Each wheel of a six-wheeled wooden truck turns on its own fixed axle, which also has to keep the wheel on. The wheel has an 8.3 mm bore and is 15.8 mm long through it, including the boss that faces the body. Its outer face is flat out to 5.6 mm from the centre. The axle goes into a 6 mm hole that runs right through the 44 mm wide body and is shared with the axle opposite. It may stand out up to 28 mm from the body's side. It must bear a 90 N pull along its length, and 100 N down on the wheel, 8.5 mm off the body. The wheel must still turn freely in damp weather. Make 12,000 a year.

One turned beech peg does both jobs. Its journal is 7.5 mm across, for 0.8 mm of play, and 16.3 mm long, for 0.5 mm of end play. Where it steps down to the 5.9 mm end, a shoulder seats on the body, so the end play doesn't depend on how far the peg is pushed.

The thin end goes 16 mm into the body and leaves 12 mm between opposite pegs. The 90 N pull puts 90 / (π × 5.9 × 15.5) = 0.31 MPa in the glue. The wheel load bends the peg most at the shoulder: 100 × 8.5 / (π × 5.9³ / 32) = 42 MPa, under half of what beech bears along its grain.

The head is 11 mm across, laps the bore by 1.35 mm all round when centred, and by at least 0.95 mm with the play taken up. It is domed to 5 mm high, with no corner to catch. The tip is chamfered to enter the hole.

The model, in CadQuery:

```python
"""Axle peg."""

import math

import cadquery as cq

GLUE_GAP = 0.1  # on the diameter of a glued pin
PIN_CHAMFER = 0.5
WHEEL_W = 15
PEG_JOURNAL = 7.5
BOSS_H = 0.8
WHEEL_PLAY = 0.25  # each side
PEG_HOLE, PEG_IN = 6, 16
PEG_JOURNAL_L = WHEEL_W + BOSS_H + 2 * WHEEL_PLAY  # its shoulder seats on the body and sets the play
PEG_HEAD_D, PEG_HEAD_RIM, PEG_HEAD_H = 11, 1.5, 5

journal, head = PEG_JOURNAL / 2, PEG_HEAD_D / 2
dome_h = PEG_HEAD_H - PEG_HEAD_RIM
dome_r = (head**2 + dome_h**2) / (2 * dome_h)
half = math.asin(head / dome_r) / 2  # angle from the axis to the middle of the dome's arc

peg = (
    cq.Workplane("XZ")
    .moveTo(0, -PEG_JOURNAL_L)
    .lineTo(journal, -PEG_JOURNAL_L)
    .lineTo(journal, 0)
    .lineTo(head, 0)
    .lineTo(head, PEG_HEAD_RIM)
    .threePointArc(
        (dome_r * math.sin(half), PEG_HEAD_H - dome_r * (1 - math.cos(half))),
        (0, PEG_HEAD_H),
    )
    .close()
    .revolve(360, (0, 0, 0), (0, 1, 0))
    .faces("<Z")
    .workplane()
    .circle((PEG_HOLE - GLUE_GAP) / 2)
    .extrude(PEG_IN)
    .faces("<Z")
    .edges()
    .chamfer(PIN_CHAMFER)
)

result = peg
```
